Between a robot's wrist block and its turning tool flange sits a housing for the last reducer and the flange's bearing. Distances run forwards from the wrist block's face, in mm.

- Reducer ring, 50 outside and 6 wide: half of it stands in the wrist block. It bolts on from behind with eight M3 on 44, its front face at 3. Peak torque 23 N m.
- The reducer's turning cup, 36 across, reaches to 21.5. A nut of 40 lies from 22.2 to 25.5.
- Crossed-roller bearing, 55 outside, from 25.5 to 35.5.
- A clamp ring in front, with a 60 bore, starts at 31.7. It presses on the bearing and must be centred within 0.05.
- Four M4 screws on 68 run through ring and housing into the wrist block.
- The wrist swings between cheeks 78 apart.
- Wanted: 1,500 a year, light, grease-tight.

Every seat lies on one axis, so the part is turned from 6061-T6 bar, light enough for the end of the arm. Four flats are then milled, 72 mm apart, which leaves 3 mm to each cheek.

From behind, a 50 mm recess 3 mm deep centres the front half of the reducer's ring. The bore narrows to 38 mm round the 36 mm cup, which leaves material for the eight M3 threads. It opens to 49 mm for the nut and then to the bearing's press seat. The step between 49 and 55 mm is the shoulder for the bearing.

A collar of 59.9 mm surrounds the bearing and centres the clamp ring within 0.05 mm. It ends 0.2 mm short of the bearing's face, so the ring presses on the bearing and not on the collar. Liquid sealant on the face to the wrist block, and in the 0.2 mm gap that stays between housing and clamp ring, keeps the grease in.

The four long screws pass through the corners between the flats, where the section is thickest. The outside steps from 82 to 80 mm.

The model, in build123d:

```python
"""Wrist nose. z runs forwards from the wrist's centre, so the wrist block's face lies at z = 45.5."""

import math
from collections import namedtuple
from build123d import *

AXES = {"+x": (1, 0, 0), "-x": (-1, 0, 0), "+y": (0, 1, 0), "-y": (0, -1, 0), "+z": (0, 0, 1), "-z": (0, 0, -1)}
PITCH = {3: 0.5, 4: 0.7, 5: 0.8, 6: 1, 8: 1.25, 10: 1.5, 12: 1.75, 16: 2}  # ISO 261 coarse
CLEAR = {3: 3.4, 4: 4.5, 5: 5.5, 6: 6.6, 8: 9, 10: 11, 12: 13.5, 16: 18}  # ISO 273
LEAD_IN = 0.5  # chamfer of seats, spigots and shaft ends
TAPER = 14
Holes = namedtuple("Holes", "places d depth kind")
Steps = namedtuple("Steps", "start outside inside edge", defaults=((), LEAD_IN))


def facing(way, at, u=0, v=0):
    """A place on the face that looks along way; u and v are the other two coordinates in x, y, z order."""
    origin = {"x": (at, u, v), "y": (u, at, v), "z": (u, v, at)}[way[1]]
    return Plane(origin, x_dir=(0, 1, 0) if way[1] == "x" else (1, 0, 0), z_dir=AXES[way]).location


def spots(way, at, points=((0, 0),)):
    return [facing(way, at, u, v) for u, v in points]


def polar(r, angle, about=(0, 0)):
    return about[0] + r * math.cos(math.radians(angle)), about[1] + r * math.sin(math.radians(angle))


def circle(pcd, count, first=0, about=(0, 0)):
    return [polar(pcd / 2, first + 360 * k / count, about) for k in range(count)]


Cup = namedtuple("Cup", "od width pcd length pitch_d boss boss_high boss_pcd hub hub_rise bore screws")
CUP_14 = Cup(50, 6, 44, 18.5, 35.6, 23, 3, 17, 14.6, 4, 6, 8)
FLAT = 0.5  # depth of the flat under a set screw
PRESS = 0.017
CLAMP_GAP = 0.2  # a crossed roller bearing's clamps stand this clear, and so press on rings that are up to 0.1 narrow
RING_FIT = 0.1  # the play of the spigot or collar of an outer clamp, which centres its seal within 0.05
WITNESS = (1.6, 1)  # width and depth of a milled zero mark


def spline_circle(cup, centre=(0, 0)):
    return circle(cup.pcd, cup.screws, 180 / cup.screws, centre)


FLAT_WIDTH = 4.8
WRIST_FACE = 45.5
WRIST_D = 80
WRIST_FLATS = 72
WRIST_PCD = 68
TWIST_SPLINE_SEAT = 48.5
FLANGE_BEARING = (30, 55, 10)
FLANGE_BEARING_AT = 71
FLANGE_BEARING_END = FLANGE_BEARING_AT + FLANGE_BEARING[2]
NOSE_FACE = 77
NOSE_COLLAR = 60  # centres the wrist ring and its seal
WRIST_NOSE = Steps(WRIST_FACE, [(WRIST_D + 2, 56), (WRIST_D + 1, 67), (WRIST_D, NOSE_FACE), (NOSE_COLLAR - RING_FIT, FLANGE_BEARING_END - CLAMP_GAP)],
                   [(CUP_14.od, TWIST_SPLINE_SEAT), (38, FLANGE_BEARING_AT - 5), (49, FLANGE_BEARING_AT), (FLANGE_BEARING[1] - PRESS, FLANGE_BEARING_END - CLAMP_GAP)])
WRIST_NOSE_HOLES = {"screws": Holes(spots("-z", WRIST_FACE, circle(WRIST_PCD, 4, 45)), CLEAR[4], NOSE_FACE - WRIST_FACE, "through"),
                    "spline": Holes(spots("-z", TWIST_SPLINE_SEAT, spline_circle(CUP_14)), 3, 7.5, "tap")}
CUT = Mode.SUBTRACT


def outline(corners):
    """A sketch through corners (u, v) or (u, v, radius)."""
    points, runs, edges = [Vector(c[0], c[1]) for c in corners], [], []
    for k, (corner, here) in enumerate(zip(corners, points)):
        back, on = (points[k - 1] - here).normalized(), (points[(k + 1) % len(points)] - here).normalized()
        radius, half = corner[2] if len(corner) > 2 else 0, math.radians(back.get_angle(on)) / 2
        runs.append((here + back * (radius / math.tan(half)), here + on * (radius / math.tan(half))))
        if radius:
            edges.append(Edge.make_three_point_arc(runs[-1][0], here + (back + on).normalized() * (radius / math.sin(half) - radius), runs[-1][1]))
    edges += [Edge.make_line(runs[k - 1][1], run[0]) for k, run in enumerate(runs) if (runs[k - 1][1] - run[0]).length > 1e-6]
    face = Face(Wire(edges))
    return face if face.normal_at().Z > 0 else outline(corners[::-1])


def oblong(u0, u1, v0, v1, radius=0):
    return outline([(u0, v0, radius), (u1, v0, radius), (u1, v1, radius), (u0, v1, radius)])


def centred(width, height, radius=0, at=(0, 0)):
    return oblong(at[0] - width / 2, at[0] + width / 2, at[1] - height / 2, at[1] + height / 2, radius)


def laid(sketch, axis, at):
    """The sketch across an axis; its u and v are the other two coordinates in x, y, z order."""
    return {"x": Plane.YZ.offset(at), "y": Plane.XZ.offset(-at), "z": Plane.XY.offset(at)}[axis] * sketch


def pad(sketch, axis, start, end, draft=0, mode=Mode.ADD, edge=0):
    """Extrudes a sketch along an axis, with draft, and with a radius on the edge of its far end."""
    way = Vector(AXES[("+" if end > start else "-") + axis])
    face = laid(sketch, axis, start).face()
    with BuildPart(mode=Mode.PRIVATE) as feature:
        extrude(face if face.normal_at().dot(way) > 0 else -face, abs(end - start), taper=draft)
        if edge:
            fillet(feature.faces().sort_by(Axis((0, 0, 0), way))[-1].edges(), edge)
    add(feature.part, mode=mode)


def spin(corners, place=Location(), mode=Mode.ADD):
    """Revolves corners (r, z) or (r, z, radius) about the z of a place."""
    revolve(place * (Plane.XZ * outline(corners)), Axis.Z.located(place), mode=mode)


def sink(*patterns):
    """Cuts patterns of holes. A blind thread's core hole goes two pitches deeper."""
    for places, d, depth, kind in patterns:
        wall = [(d / 2, 0), (d / 2, -depth), (0, -depth)]
        if kind == "tap":
            core = round(d - PITCH[d] - 0.01, 1) if d != 8 else 6.8
            wall[2:] = [(core / 2, -depth), (core / 2, -depth - 2 * PITCH[d]), (0, -depth - 2 * PITCH[d])]
        if kind == "seat":
            wall[:1] = [(d / 2 + LEAD_IN, 0), (d / 2, -LEAD_IN)]
        if kind == "cone":
            wall[0] = (d / 2 + depth * math.tan(math.radians(TAPER)), 0)
        tool = Solid.revolve(Plane.XZ * outline([(0, 0), *wall]), 360, Axis.Z)
        add([place * tool for place in places], mode=CUT)


def contour(start, steps, edge, outward):
    """(r, z) along one side of a turned piece, with a chamfer on each corner that stands out."""
    points, low = [], start
    for k, (d, high) in enumerate(steps):
        r, eased = d / 2, d / 2 - outward * edge
        proud = [not 0 <= n < len(steps) or (d - steps[n][0]) * outward > 2 * edge for n in (k - 1, k + 1)]
        points += [(eased, low), (r, low + edge)] if proud[0] else [(r, low)]
        points += [(r, high - edge), (eased, high)] if proud[1] else [(r, high)]
        low = high
    return points


def turn(steps):
    bore = contour(steps.start, steps.inside, steps.edge, -1) or [(0, steps.start), (0, steps.outside[-1][1])]
    spin(contour(steps.start, steps.outside, steps.edge, 1) + bore[::-1])


def ring(inside, outside, low, high, mode=Mode.ADD):
    spin([(inside / 2, low), (outside / 2, low), (outside / 2, high), (inside / 2, high)], mode=mode)


steps = WRIST_NOSE
holes = WRIST_NOSE_HOLES
flats = ()
across_flats = True
groove = None
mark = None

with BuildPart() as piece:
    turn(steps)
    if across_flats:
        pad(centred(WRIST_FLATS, WRIST_FLATS), "z", steps.start, steps.outside[-1][1], mode=Mode.INTERSECT)
    if groove:
        ring(groove[0], 2 * groove[0], *groove[1:], CUT)
    if mark:
        pad(oblong(-WITNESS[0] / 2, WITNESS[0] / 2, *mark, WITNESS[0] / 2), "z", steps.outside[-1][1], steps.outside[-1][1] - WITNESS[1], mode=CUT)
    for z, d in flats:
        pad(oblong(d / 2 - FLAT, d, -d, d), "z", z - FLAT_WIDTH / 2, z + FLAT_WIDTH / 2, mode=CUT)
    sink(*(holes or {}).values())

result = piece.part
```
